Background: a drone's camera tilts between two cheeks. A screw through each cheek clamps it by friction, and this small part carries the screw's head. Two per craft, 40,000 a year.

Requirements, with the pivot as datum, x along the part, and z outward from the top of a boss on the cheek:
- Pivot: an M2 x 10 screw at x = 0. The cheek's outer face is at z = -1.8, and the part must press on it there. The screw's thread begins 3.05 mm inside that face and needs at least 3 mm of engagement.
- Boss: 4.4 mm across, top at z = 0, centred at x = -7.8. It takes a 2 mm thread-forming screw, 6 mm long, which needs 4 mm of plastic.
- A guide pin travels on the cheek, 6.4 mm from the pivot on the side away from the boss. It must stay in sight.
- Load: the pull of the M2 screw, tightened by hand again and again.

The clamping pull has to reach the cheek at the pivot, not bend a strip between two heights. So a round hub, 5 mm across, goes 1.8 mm down to the cheek, while the far end rests on the boss.

Glass-filled nylon, PA6-GF30, resists being crushed under a screw that is tightened often, and moulding gives plate and hub in one shot.

The plate is 1.5 mm thick. The pivot screw then has 10 - 1.5 - 1.8 - 3.05 = 3.65 mm of thread, and the boss screw 4.5 mm in plastic. Both holes are 2.2 mm.

In plan the link widens from 6 mm at the boss to 9.2 mm near the pivot, where the load is. It ends only 2.8 mm beyond the pivot's centre, so the guide pin stays in view. The outer face has a recess 0.4 mm deep between the screws.

CAD program (CadQuery, mm):

```python
"""Pivot link. Its hub passes the pivot screw's pull to the cheek."""

import cadquery as cq


def both_halves(points):
    return [*points, *[(x, -y) for x, y in reversed(points)]]


CLEAR = 2.2
LINK_L = 7.8
LINK_T = 1.5
LINK_LIFT = 1.8

link = (
    cq.Workplane("XY")
    .polyline(both_halves([(-LINK_L, 3), (-0.5, 4.6)]))
    .threePointArc((-LINK_L - 3, 0), (-LINK_L, 3))
    .close()
    .extrude(LINK_T)
)
link = link.union(cq.Workplane("XY").circle(2.8).extrude(LINK_T))
link = link.union(cq.Workplane("XY").circle(2.5).extrude(-LINK_LIFT))

pocket = (
    cq.Workplane("XY", origin=(0, 0, LINK_T))
    .polyline(both_halves([(-5.2, 2.2), (-3, 2.7)]))
    .close()
    .extrude(-0.4)
    .edges("|Z")
    .fillet(0.5)
)
link = link.cut(pocket)

link = (
    link.faces(">Z")
    .workplane(origin=(0, 0, 0))
    .pushPoints([(0, 0), (-LINK_L, 0)])
    .hole(CLEAR)
)

result = link
```
